Please design the clockwise propeller, seen from above, of a ducted quadcopter that weighs 51 g in the air on four rotors. Heights are from the motor's top face, a 4.8 mm flat on which the hub stands.

The shaft is 1.5 mm thick and stands 5 mm proud, with a chamfered end. The duct's bore is 47.6 mm at 0.3 mm height and opens toward its top at 5.8 mm; the blades stay within that height.

It should hover at about 17,500 rpm. The motor gives 1.1 mN m steadily and 4.8 at its peak, and reaches 46,000 rpm. Pilots change propellers with their fingers, without tools or screws. Blades get knocked by grass and grit. 60,000 of this hand a year.

Each rotor has to lift 13 g. Three blades on 45 mm should do this, and leave 1.3 mm to the duct. They twist from about 28° at 5 mm from the axis to 15° at the tip, and are widest, near 9 mm, at mid-span.

Polycarbonate takes knocks without shattering, and one injection shot makes blades and hub. The blades are 1.05 mm thick, because our line fills no polycarbonate wall under 1 mm; thinner ones would need less torque. Both edges thin out on half an ellipse. At 46,000 rpm a blade of 0.18 g pulls on the hub with about 50 N, so its root is blended with a 0.6 mm radius.

The 1.52 mm bore slides on the shaft and centres the hub. Only in its upper 2.3 mm do three ribs, on a 1.38 mm circle, bite by 0.06 mm. They should hold about 25 N, or 19 mN m: four times the peak torque, yet loose enough for fingers.

The model, in CadQuery:

```python
"""Propeller CW."""

import math
import cadquery as cq

PROP_D, BLADES = 45, 3
HUB_D, HUB_H, HUB_EDGE = 4.8, 5, 0.3
HUB_BORE = 1.52  # slides on the 1.5 shaft
RIBS, RIB_W, RIB_L, RIB_BORE = 3, 0.2, 2.3, 1.38  # crush ribs alone grip the shaft: they yield by 0.06 and hold about 25 N, so that fingers pull the propeller off
BLADE_T = 1.05
BLADE_EDGE = 0.9  # both edges thin out over this width, on half an ellipse
BLADE_CAMBER = 0.05  # share of the chord
ROOT_BLEND, TIP_EDGE = 0.6, 0.4
BLADE_ROWS = (
    (0.5, 0.9, 3.2, -1.3, 1.1, 1.2),
    (5.1, 4.7, 4.1, -1.2, 0.9, BLADE_T),
    (9.7, 6.7, 4.4, -1.3, 0.9, BLADE_T),
    (14.3, 6.6, 4.2, -1.7, 1.0, BLADE_T),
    (18.9, 4.6, 3.4, -2.3, 1.2, BLADE_T),
    (23.5, 1.1, 2.4, -3.4, 1.3, BLADE_T),
)
SHAFT_D = 1.5


def mean_line(row, hand):
    """The blade's arched mean line, between the roundings of its two edges."""
    x, lead_y, lead_z, trail_y, trail_z, _ = row
    lead, trail = cq.Vector(x, hand * lead_y, lead_z), cq.Vector(x, hand * trail_y, trail_z)
    edge = (trail - lead).normalized() * BLADE_EDGE
    arch = BLADE_CAMBER * (trail - lead - edge * 2).Length * (1 - x / PROP_D)
    return cq.Edge.makeThreePointArc(lead + edge, (lead + trail) * 0.5 + cq.Vector(0, 0, arch), trail - edge)


def blade_section(row, hand):
    """A cambered plate with an elliptical nose and tail."""
    line = mean_line(row, hand)
    upper, lower = (
        [
            line.positionAt(share) + line.tangentAt(share).cross(cq.Vector(hand, 0, 0)) * (side * row[-1] / 2)
            for share in (0, 0.5, 1)
        ]
        for side in (1, -1)
    )
    nose, tail = line.tangentAt(0) * (-BLADE_EDGE * 4 / 3), line.tangentAt(1) * (BLADE_EDGE * 4 / 3)
    return cq.Wire.assembleEdges(
        [
            cq.Edge.makeThreePointArc(*upper[::-1]),
            cq.Edge.makeBezier([upper[0], upper[0] + nose, lower[0] + nose, lower[0]]),
            cq.Edge.makeThreePointArc(*lower),
            cq.Edge.makeBezier([lower[-1], lower[-1] + tail, upper[-1] + tail, upper[-1]]),
        ]
    )


def at_radius(radius):
    """Picks the edges that lie on a cylinder about z."""
    return lambda edge: all(abs(math.hypot(p.x, p.y) - radius) < 0.01 for p in edge.positions((0, 0.5, 1)))


def propeller(hand):
    """hand 1 turns anticlockwise from above, -1 clockwise."""
    disc = cq.Workplane("XY").circle(PROP_D / 2).extrude(2 * HUB_H, both=True).rotate((0, 0, 0), (0, 0, 1), 180)
    blade = (
        cq.Workplane(obj=cq.Solid.makeLoft([blade_section(row, hand) for row in BLADE_ROWS]))
        .intersect(disc)
        .edges()
        .filter(at_radius(PROP_D / 2))
        .fillet(TIP_EDGE)
    )

    prop = (
        cq.Workplane("XY")
        .circle(HUB_D / 2)
        .extrude(HUB_H)
        .rotate((0, 0, 0), (0, 0, 1), 72 * hand)
        .edges(">Z")
        .fillet(HUB_EDGE)
    )
    for i in range(BLADES):
        prop = prop.union(blade.rotate((0, 0, 0), (0, 0, 1), i * 360 / BLADES))
    on_hub = at_radius(HUB_D / 2)
    prop = prop.edges().filter(lambda edge: edge.geomType() == "BSPLINE" and on_hub(edge)).fillet(ROOT_BLEND)

    ribs = (
        cq.Workplane("XY", origin=(0, 0, HUB_H))
        .polarArray(HUB_BORE / 2, 60, 360, RIBS)
        .rect(RIB_W, RIB_W)
        .extrude(-RIB_L)
    )
    return (
        prop.cut(cq.Workplane("XY").circle(HUB_BORE / 2).extrude(HUB_H))
        .union(ribs)
        .cut(cq.Workplane("XY").circle(RIB_BORE / 2).extrude(HUB_H))
        .cut(cq.Workplane(obj=cq.Solid.makeCone(SHAFT_D / 2 + 0.2, SHAFT_D / 2 - 0.1, 0.4)))
    )


result = propeller(-1)
```
